- Joins three rotor arms to the two body rails of a spraying drone, and carries its flight controller on top. 30,000 a year.
- Datum: aircraft's middle, nose toward -y, z = 0 at the rails' underside.
- Rails: 25 x 80 mm boxes at x = ±163.5, ending at y = -226. M5 screws come down through frame and rail at x = ±157.5, y = -158 and -210.
- Side hinges bolt on at (±188, -272, 45), facing 17 degrees toward the nose and 1.2 up; nose hinge at (0, -391, 86), facing 8 degrees up. Each has four M6 on 52 x 34 mm, the long side 11 degrees from level, rear end up (nose: upright), round a 38 mm cable way.
- Peak moments: 161 N m at each side hinge, 95 N m at the nose.
- Controller: four M3 on 40 x 62 mm about (0, -272).
- Also on the deck: M3 clearance holes for a radio beneath it at (0, -239) and (0, -305); M3 for a lid at (±108, -260) and (±108, -284); M4 for the nose shell at (±112, -242) and (±112, -302); M10 for antennas at (±152, -250); two windows, 50 mm across and 68 mm along the aircraft, about (±70, -272) for the controller's leads.
- Elsewhere: two M4 under the nose hinge for a cover; two M4 outside each rail, about y = -172 and z = 36, for a clip that holds the folded rear arm; a 9.5 mm hole beside each cable way for a latch sensor; an 8 mm hole in the back wall at x = -100, z = 56 for the tank gauge's lead.
- A separate plate may close the underside. Spray and washing outside.

Three hinge faces at different angles, two rails and many threads have to hold their places to each other. One A380 die casting does that, drilled and tapped afterwards.

It is a tub, open below so that the core can leave, with 2.5 mm walls and 1.2 degrees of draft. The deck lies at 87 mm, and a neck rises to 128 mm to reach the nose hinge. The hinge pads are 8 mm thick for M6 threads, and three slides core the cable ways.

A 10 mm tongue lies on each rail under the M5 heads. A deep web beside it leads the rail's bending toward the side pad. The rail's mouth cuts the back wall, so 8 mm jambs and a 16 mm lintel carry the load round it.

The open tub is weak in twist and lacks a lower chord. Threads round the rim, four of them under each side pad, let a floor plate supply both.

CAD program (CadQuery, mm):

```python
"""Front frame. The rails' underside, the brief's z = 0, lies at z = 500 here."""

import math
import cadquery as cq

SIDE_MOTOR, END_MOTOR = (947, 504, 562), (0, 866, 653)
SWEEP, SIDE_RISE, END_RISE = 17, 1.2, 8
SIDE_ARM, END_ARM = 752, 438  # from the root's plate to the motor
FRONT_ROLL, REAR_ROLL, REAR_SKEW = 11, 7, 8  # lean of the fold pins
REAR_FOLD = 105
DRAFT = 2
CAST_WALL = 2.5
FORK_BACK = -27
FORK_SCREWS, CABLE_WAY = [(y, z) for y in (-26, 26) for z in (-17, 17)], 38
PLATE_X = 15
SENSOR_Y = -34
SENSOR_D = 6
RIM_Z, DECK_Z, NECK_Z, NECK_HALF, PAD_T = 500, 587, 628, 47, 8
FRAME_BACK = 222
RAIL_X = 163.5
RAIL_W = 25
RAIL_H = 80
RAIL_BOLT_X = 157.5
RAIL_BOLT_Y = (158, 210)
RAIL_BOLT_Z = 590
LEDGE_END = 151
FRAME_DRAFT, WEB_IN, WEB_T, LAND_T, MOUTH_PLAY = 1.2, RAIL_X + RAIL_W / 2 + 2, 3, 5.5, (2, 0.3)
JAMB_X, LINTEL_T, LEDGE_ROOT = 139, 16, 236
GAUGE_WAY = (-100, 556)
GROMMET_HOLE = 8
FRONT_FLOOR_SCREWS = [(s * x, y) for s in (-1, 1) for x, y in ((110, -228), (140, -316.5), (41.5, -362))]
FRONT_PAD_ROW, PAD_SCREW_PITCH, PAD_SCREW_COUNT = (186.8, -265), 12, 4
FC_Y = -272
FC_SCREWS = [(x, FC_Y + y) for x in (-20, 20) for y in (-31, 31)]
RADIO_SCREWS, DECK_WINDOW_X, DECK_WINDOW = [(0, FC_Y - 33), (0, FC_Y + 33)], 70, (50, 68)
LID_SCREWS = [(x, y) for x in (-108, 108) for y in (-12, 12)]
RTK, SHELL_SCREWS = (152, -250), [(x, y) for x in (-112, 112) for y in (-242, -302)]
PANEL_SCREW = (22, 520)
CLAW_AT = (172, 536)
CLAW_SCREWS = [(-11, 7.5), (11, -7.5)]
PITCH = {3: 0.5, 4: 0.7, 6: 1, 10: 1.5}
CLEAR = {3: 3.4, 5: 5.5}
UP, DOWN = cq.Vector(0, 0, 1), cq.Vector(0, 0, -1)
FRONT_PLAN = [(204, -FRAME_BACK), (174, -322)]
NECK_PLAN = [(NECK_HALF, -316), (NECK_HALF, -430)]


def sin(a):
    return math.sin(math.radians(a))


def cos(a):
    return math.cos(math.radians(a))


def tan(a):
    return math.tan(math.radians(a))


def both_sides(points):
    """An outline from its half at +x."""
    return points + [(-x, y) for x, y in reversed(points)]


def shift(x, y, z):
    return cq.Location(cq.Vector(x, y, z))


def turn(axis, angle):
    return cq.Location(cq.Vector(0, 0, 0), cq.Vector(*axis), angle)


def spot(place, *point):
    return cq.Vector(*(place * shift(*point)).toTuple()[0])


def heading(place, *way):
    return spot(place, *way) - spot(place, 0, 0, 0)


def facing(at, along):
    return cq.Plane(cq.Vector(at), along.cross(cq.Vector(1, 1, 1)), along)


def pads(x0, x1, y0, y1, radius, z0, z1, draft):
    """A block on either side, full size at z0 and narrowing toward z1."""
    plan = (
        cq.Workplane(origin=(0, 0, z0))
        .pushPoints([(s * (x0 + x1) / 2, (y0 + y1) / 2) for s in (-1, 1)])
        .rect(x1 - x0 - 2 * radius, y1 - y0 - 2 * radius)
    )
    if radius:
        plan = plan.offset2D(radius)
    return plan.extrude(z1 - z0, taper=draft)


def post(at, along, d, h, draft):
    return cq.Solid.makeCone(d / 2, d / 2 - h * tan(draft), h, cq.Vector(at), along)


def bosses(points, d, z0, z1, draft):
    """Round posts, d across at z0 and narrowing down to z1."""
    return cq.Workplane().newObject([post((x, y, z0), DOWN, d, z0 - z1, draft) for x, y in points])


def bore(at, along, d, depth, tap=0, thread=0):
    """A hole's tool with its drill point; threads are plain at the major diameter."""
    r = d / 2
    if tap:
        section = [(0, -1), (tap / 2, -1), (tap / 2, thread), (r, thread)]
    else:
        section = [(0, -1), (r, -1)]
    section += [(r, depth), (0, depth + 0.3 * d)]
    tool = cq.Workplane("XZ").polyline(section).close().revolve(360, (0, 0, 0), (0, 1, 0))
    return tool.val().moved(cq.Location(facing(at, along)))


def tapped(at, along, size, thread):
    return bore(at, along, round(size - PITCH[size], 1), thread + 2 * PITCH[size], size, thread)


class Arm:
    """One arm's frames: at the root's plate and in the hinge."""

    def __init__(self, side, end, roll, skew):
        self.side, self.end, self.skew = side, end, skew
        x, y, z = SIDE_MOTOR if side else END_MOTOR
        bearing = end * (90 - side * (90 - SWEEP))
        motor = shift(side * x, end * y, z) * turn((0, 0, 1), bearing) * turn((0, 1, 0), -(SIDE_RISE if side else END_RISE))
        self.root = motor * shift(-(SIDE_ARM if side else END_ARM), 0, 0) * turn((1, 0, 0), roll)
        self.hinge = self.root * turn((0, 1, 0), skew) * shift(-PLATE_X, 0, 0)


NOSE = Arm(0, -1, -90, 0)
FRONT_LEFT = Arm(1, -1, FRONT_ROLL, 0)
REAR_LEFT = Arm(1, 1, 180 + REAR_ROLL, REAR_SKEW)
REAR_RIGHT = Arm(-1, 1, -REAR_ROLL, -REAR_SKEW)
FRONT_RIGHT = Arm(-1, -1, 180 - FRONT_ROLL, 0)
FORK_PLACES = [arm.hinge for arm in (NOSE, FRONT_LEFT, FRONT_RIGHT)]


def frame_body(wall, pad_wall):
    """A cross beam and a neck, cut off at the three faces that take the forks."""
    body = (
        cq.Workplane(origin=(0, -325, RIM_Z))
        .rect(2 * (NECK_HALF - wall), 50)
        .extrude(DECK_Z - wall - RIM_Z, taper=FRAME_DRAFT)
    )
    for plan, top in ((FRONT_PLAN, DECK_Z), (NECK_PLAN, NECK_Z)):
        box = (
            cq.Workplane(origin=(0, 0, RIM_Z))
            .polyline(both_sides(plan))
            .close()
            .offset2D(-8)
            .offset2D(8 - wall)
            .extrude(top - wall - RIM_Z, taper=FRAME_DRAFT)
            .faces(">Z")
            .edges()
            .fillet(3.5 - wall)
        )
        body = body.union(box)
    for hinge in FORK_PLACES:
        face = facing(spot(hinge, FORK_BACK - pad_wall, 0, 0), heading(hinge, 1, 0, 0))
        body = body.cut(cq.Workplane(face).rect(1000, 1000).extrude(500))
    return body


PANEL_PLANE = cq.Plane(spot(NOSE.hinge, FORK_BACK, 0, 0), cq.Vector(1, 0, 0), heading(NOSE.hinge, 1, 0, 0))
PANEL_SCREWS = [(s * PANEL_SCREW[0], PANEL_SCREW[1] - round(PANEL_PLANE.origin.z), 0) for s in (-1, 1)]
RAIL_TOP, UNDER_DECK = RIM_Z + RAIL_H, DECK_Z - CAST_WALL
LID_POSTS = [(x, FC_Y + y) for x, y in LID_SCREWS]


def pad_screws(side):
    """A row under each side fork ties its pad to the floor, which is the frame's lower chord."""
    x, y = FRONT_PAD_ROW
    return [(side * (x - k * PAD_SCREW_PITCH * sin(SWEEP)), y - k * PAD_SCREW_PITCH * cos(SWEEP)) for k in range(PAD_SCREW_COUNT)]


def claw_place(arm):
    """On the frame's land, x outward, z along the folded tube as nearly as that face allows."""
    y, z = CLAW_AT
    folded = arm.root * turn((0, 1, 0), arm.skew) * turn((0, 0, 1), REAR_FOLD) * turn((0, 1, 0), -arm.skew)
    way, out = heading(folded, 1, 0, 0), cq.Vector(arm.side * cos(FRAME_DRAFT), 0, sin(FRAME_DRAFT))
    foot = cq.Vector(arm.side * (WEB_IN + LAND_T - (z - RIM_Z - 1) * tan(FRAME_DRAFT)), -arm.end * y, z)
    return cq.Plane(foot, out, (way - out * way.dot(out)) * (arm.side * arm.end))


def frame_holes():
    holes = [tapped(spot(h, FORK_BACK, y, z), heading(h, -1, 0, 0), 6, PAD_T + 2) for h in FORK_PLACES for y, z in FORK_SCREWS]
    holes += [bore(spot(h, FORK_BACK, SENSOR_Y, 0), heading(h, -1, 0, 0), SENSOR_D + 3.5, PAD_T + 1) for h in FORK_PLACES]
    holes += [bore((s * RAIL_BOLT_X, -y, RAIL_BOLT_Z), DOWN, CLEAR[5], 11) for s in (-1, 1) for y in RAIL_BOLT_Y]
    holes += [tapped((x, y, RIM_Z), UP, 4, 10) for x, y in FRONT_FLOOR_SCREWS + pad_screws(-1) + pad_screws(1)]
    holes += [tapped(PANEL_PLANE.toWorldCoords(p), PANEL_PLANE.zDir * -1, 4, PAD_T + 2) for p in PANEL_SCREWS]
    lands = [claw_place(arm) for arm in (REAR_LEFT, REAR_RIGHT)]
    holes += [tapped(land.toWorldCoords((0, *p)), land.xDir * -1, 4, LAND_T + 2) for land in lands for p in CLAW_SCREWS]
    x, z = GAUGE_WAY
    gauge_seat = (x, -FRAME_BACK - (z - RIM_Z) * tan(FRAME_DRAFT), z)
    into_wall = cq.Vector(0, -cos(FRAME_DRAFT), -sin(FRAME_DRAFT))
    holes.append(bore(gauge_seat, into_wall, GROMMET_HOLE, CAST_WALL + 1))
    holes += [tapped((x, y, DECK_Z), DOWN, 3, 8) for x, y in FC_SCREWS + LID_POSTS]
    holes += [bore((x, y, DECK_Z), DOWN, CLEAR[3], 9) for x, y in RADIO_SCREWS]
    holes += [tapped((x, y, DECK_Z), DOWN, 4, 10) for x, y in SHELL_SCREWS]
    return holes + [tapped((s * RTK[0], RTK[1], DECK_Z), DOWN, 10, 13) for s in (-1, 1)]


def frame_casting():
    """A tub, open below."""
    claw_y, claw_z = CLAW_AT
    # a deep web beside each tongue takes the rail's bending to the fork's pad; a land on it carries a claw
    frame = (
        frame_body(0, 0)
        .union(pads(RAIL_X - RAIL_W / 2, RAIL_X + RAIL_W / 2, -LEDGE_ROOT, -LEDGE_END, 5, RAIL_TOP, RAIL_BOLT_Z, 3))
        .union(pads(RAIL_X, WEB_IN + WEB_T, -FRAME_BACK - 6, -LEDGE_END, 2.5, RIM_Z + 1, DECK_Z, FRAME_DRAFT))
        .union(pads(WEB_IN - 4, WEB_IN + LAND_T, -claw_y - 17, 17 - claw_y, 2.5, RIM_Z + 1, claw_z + 20, FRAME_DRAFT))
        .cut(frame_body(CAST_WALL, PAD_T))
    )

    # jambs and a lintel lead the wall's load round the rail's mouth
    inner = (
        pads(JAMB_X, FRAME_BACK, -FRAME_BACK - PAD_T, -FRAME_BACK + 3, 0, DECK_Z, RIM_Z, FRAME_DRAFT)
        .union(pads(JAMB_X, FRAME_BACK, -FRAME_BACK - LINTEL_T, -FRAME_BACK + 3, 0, DECK_Z, RAIL_TOP, FRAME_DRAFT))
        .union(bosses(FRONT_FLOOR_SCREWS, 13.1, NECK_Z - 2, RIM_Z, 1.1))
        .intersect(frame_body(1, 1))
    )
    frame = frame.union(inner)

    low, high = (RAIL_W / 2 + play for play in MOUTH_PLAY)
    rail_mouths = (
        cq.Workplane("XZ", origin=(0, 2 - LEDGE_END, 0))
        .polyline([(RAIL_X - low, RIM_Z), (RAIL_X + low, RIM_Z), (RAIL_X + high, RAIL_TOP), (RAIL_X - high, RAIL_TOP)])
        .close()
        .extrude(FRAME_BACK + PAD_T + 1 - (LEDGE_END - 2))
        .mirror("YZ", union=True)
    )
    frame = frame.cut(rail_mouths)

    # each cable way is square to the slide that cores it
    cable_ways = []
    for hinge in FORK_PLACES:
        way = cq.Vector(*[round(v) for v in heading(hinge, 1, 0, 0).toTuple()])
        cable_ways.append(post(spot(hinge, FORK_BACK, 0, 0) + way * 10, way * -1, CABLE_WAY, PAD_T + 20, DRAFT))
    frame = frame.cut(cq.Workplane().newObject(cable_ways))

    x, y = DECK_WINDOW
    return (
        frame.union(bosses(FC_SCREWS + LID_POSTS, 8, UNDER_DECK + 1, DECK_Z - 6, 5))
        .union(bosses(RADIO_SCREWS + SHELL_SCREWS, 9, UNDER_DECK + 1, DECK_Z - 7, 5))
        .union(bosses([(-RTK[0], RTK[1]), RTK], 19, UNDER_DECK + 1, DECK_Z - 10, 5))
        .cut(pads(DECK_WINDOW_X - x / 2, DECK_WINDOW_X + x / 2, FC_Y - y / 2, FC_Y + y / 2, 8, UNDER_DECK, DECK_Z, 6))
    )


blank = frame_casting()
holes = frame_holes()

result = blank.cut(cq.Workplane().newObject(holes))
```
